A toy quadcopter of up to 130 g lands on two legs, one along each side, often hard and tilted so that one leg takes the whole craft. Each leg fastens under a flat belly 26.5 mm above the floor, at the front and rear diagonals: measured from the craft's middle along each diagonal, there is a pilot hole for a 1.4 mm screw at 37.3 mm and a 2.4 mm hole, 4 mm deep, at 42.5 mm. Between the legs hangs a camera 14.6 mm wide, reaching down to 15 mm above the floor, on a 26 mm wide door that slides rearward and must stay free; plan for 400,000 legs a year, used on floors, grass and grit.

A leg that flexes softens a hard landing, so this is polypropylene, moulded as one bow from front fastening to rear. It is symmetrical front to back, so the same piece turned round serves the other side.

The section is an open channel, 5.8 mm wide and 3.2 mm deep with 1.5 mm walls. It is lighter than a solid bar and cools evenly in the mould. Three 1 mm webs cross the runner and keep the channel from spreading.

The bow leans outward as it drops, so the runner lies about 48 mm from the craft's middle, well clear of the camera and the door. Its middle rises about 2.5 mm off the floor. Each leg therefore stands on two points about 65 mm apart, and a small bump under the runner's middle does not make the craft rock.

At each end a pad lies against the belly with a 2.2 mm peg, 3 mm long, which stops the end turning about its single screw. The screw's head sits in a pocket.

The part in CadQuery (millimetres):

```python
"""Skid."""

import math
import cadquery as cq

ARM = 114.5  # middle to rotor axis
ARM_ANGLES = (45, 135, 225, 315)  # rear left, rear right, front right, front left, as the pilot sees them
BELLY = 26.5
WALL = 0.9
CLEAR_D = 1.8
PEG_D = 2.2
SKID = [(27, 27, 23.1), (29.3, 29.3, 23.1), (31.5, 31.5, 23.1), (33, 33, 19), (34.3, 35.2, 13), (35.3, 38, 7.2), (38.5, 39.4, 2.4),
        (43.6, 38.4, 0), (47.8, 33, 0), (48.5, 25, 0), (47.8, 16, 0.8), (45.6, 7.8, 2.2), (44.8, 0, 2.6)]
SKID_W, SKID_H, SKID_WALL, SKID_PAD_W, SKID_PAD_H, SKID_PAD_S = 5.8, 3.2, 1.5, 5.5, 3.3, (34.2, 47.6)
SKID_SCREW_S = 37.3
SKID_PEG_S = 42.5
SKID_PEG_L = 3
SKID_WEBS, SKID_WEB_T = [(0, 3), (25, 0.6)], 1  # y and lower edge of the webs across the runner


def on_arm(s, z=0):
    angle = math.radians(ARM_ANGLES[0])
    return (s * math.cos(angle), s * math.sin(angle), z)


def faired(rows, steps):
    """Rows along the smooth curve that the given ones steer; the first and the last only set its end slopes."""
    out = []
    for k in range((len(rows) - 3) * steps + 1):
        i = min(k // steps, len(rows) - 4)
        u = k / steps - i
        weights = ((1 - u) ** 3, 3 * u ** 3 - 6 * u * u + 4, 3 * (u + u * u - u ** 3) + 1, u ** 3)
        out.append([sum(w * v for w, v in zip(weights, column)) / 6 for column in zip(*rows[i:i + 4])])
    return out


def with_neighbours(rows):
    return zip([rows[0], *rows], rows, [*rows[1:], rows[-1]])


def skid_sections():
    """Along half the channel: the middle of its rim, the way across, and the way up to its crown."""
    x, y, z = SKID[-2]
    path, out = [cq.Vector(*row) for row in faired([*SKID, (x, -y, z)], 3)], []
    for before, middle, after in with_neighbours(path):
        run = cq.Vector(1, 1, 0) if middle is path[0] else cq.Vector(0, -1, 0) if middle is path[-1] else after - before
        across = cq.Vector(-run.y, run.x, 0).normalized()
        out.append((middle, across, run.normalized().cross(across)))
    return out


def skid_arch(middle, across, up, inset, past=0):
    """The channel's outside, or with an inset its inside, which may run on past the rim."""
    half = across * (SKID_W / 2 - inset)
    top = middle + up * ((16 * (SKID_H - inset) + past / 2) / 15)
    foot = middle - up * past
    return cq.Edge.makeBezier([foot - half, top - half * 0.86, top - half * 0.6, top + half * 0.6, top + half * 0.86, foot + half])


def skid_channel(inset):
    """Half the skid as a solid bar; with an inset, the room in it."""
    arches = [skid_arch(*section, inset, inset / 2) for section in skid_sections()]
    wires = [cq.Wire.assembleEdges([arch, cq.Edge.makeLine(arch.endPoint(), arch.startPoint())]) for arch in arches]
    return cq.Workplane(obj=cq.Solid.makeLoft(wires))


def skid_pad(inset, z0, z1):
    """The pad by which a skid's end lies against the belly; with an inset, the pocket for the screw's head."""
    start, end = SKID_PAD_S[0] + inset, SKID_PAD_S[1] - 4 * inset
    return (
        cq.Workplane("XY", origin=on_arm((start + end) / 2, z0))
        .slot2D(end - start, SKID_PAD_W - 2 * inset, ARM_ANGLES[0])
        .extrude(z1 - z0, taper=1.5)
    )


def make_skid():
    skid = (
        skid_channel(0)
        .union(skid_pad(0, BELLY - SKID_PAD_H, BELLY))
        .cut(skid_channel(SKID_WALL))
    )
    room = skid_channel(SKID_WALL / 2)
    for y, edge in SKID_WEBS:
        y0, y1 = max(y - SKID_WEB_T / 2, 0), y + SKID_WEB_T / 2
        web = cq.Workplane("XY").box(ARM, y1 - y0, SKID_H, centered=False).translate((0, y0, edge))
        skid = skid.union(web.intersect(room))
    peg = (
        cq.Workplane("XY", origin=on_arm(SKID_PEG_S, BELLY))
        .circle(PEG_D / 2)
        .extrude(SKID_PEG_L)
        .faces(">Z")
        .chamfer(0.3)
    )
    screw_hole = cq.Workplane("XY", origin=on_arm(SKID_SCREW_S, BELLY - WALL)).circle(CLEAR_D / 2).extrude(WALL)
    return (
        skid.cut(skid_pad(WALL, BELLY - SKID_PAD_H - 0.5, BELLY - WALL))
        .union(peg)
        .cut(screw_hole)
        .mirror("XZ", union=True)
    )


result = make_skid()
```
